A walker's folding front leg is locked by a cross pin. To free it, the user pulls the pin 10 mm forward, against 10 to 19 N, with the fingers of one hand. This part is what the fingers pull, and one sits on each end of the pin.

The pin is 8 mm thick and 30.4 mm long, with an M5 thread in each end. It slides in 8.1 mm notches in a block 30 mm wide, so each end stands 0.2 mm proud of the block's aluminium side. The part slides along that side and must also keep the pin from drifting sideways. An M5 x 20 button-head screw, with a 9.5 mm head, is already on our list for it. Hands may be weak, wet or gloved. Make 200 a year.

Weak fingers need a large, smooth edge to pull on: a disc 36 mm across and 9.5 mm thick, with its rims rounded to 2 and 2.5 mm. It is turned from black acetal, which slides on the aluminium block without scratching it and doesn't mind water.

Only a 14 mm boss, 1.5 mm high, touches the block. It is wider than the 8.1 mm notch, so it can't enter, and it limits the pin's side play to the 0.2 mm at each end. The disc itself stays at least 1.5 mm clear and doesn't rub.

The screw passes a 5.3 mm hole. Its head sits in a 12 mm recess, 2 mm deep, so less than 1 mm of it stands out. With 9 mm of plastic under the head, an M5 x 20 still has 11 mm of thread in the pin.

The model, in build123d:

```python
"""Lock knob."""

from build123d import *

KNOB_D = 36
KNOB_T = 11
KNOB_BOSS = (14, 1.5)


def outline(corners, plane=Plane.XY):
    """A sketch through corners (x, y) or (x, y, radius)."""
    with BuildSketch(plane) as sketch:
        with BuildLine():
            Polyline([c[:2] for c in corners], close=True)
        make_face()
        for x, y, r in (c for c in corners if len(c) > 2 and c[2]):
            fillet(sketch.vertices().sort_by_distance((x, y, 0))[0], r)
    return sketch.sketch


def half_section(corners):
    """The section (radius, z) of a turned piece."""
    return outline(corners, Plane.XZ)


LOCK_KNOB = [(2.65, 0), (KNOB_BOSS[0] / 2, 0), (KNOB_BOSS[0] / 2, KNOB_BOSS[1]), (KNOB_D / 2, KNOB_BOSS[1], 2), (KNOB_D / 2, KNOB_T, 2.5), (6, KNOB_T), (6, KNOB_T - 2),
             (2.65, KNOB_T - 2)]
corners = LOCK_KNOB

with BuildPart() as part:
    revolve(half_section(corners), Axis.Z)

result = part.part
```
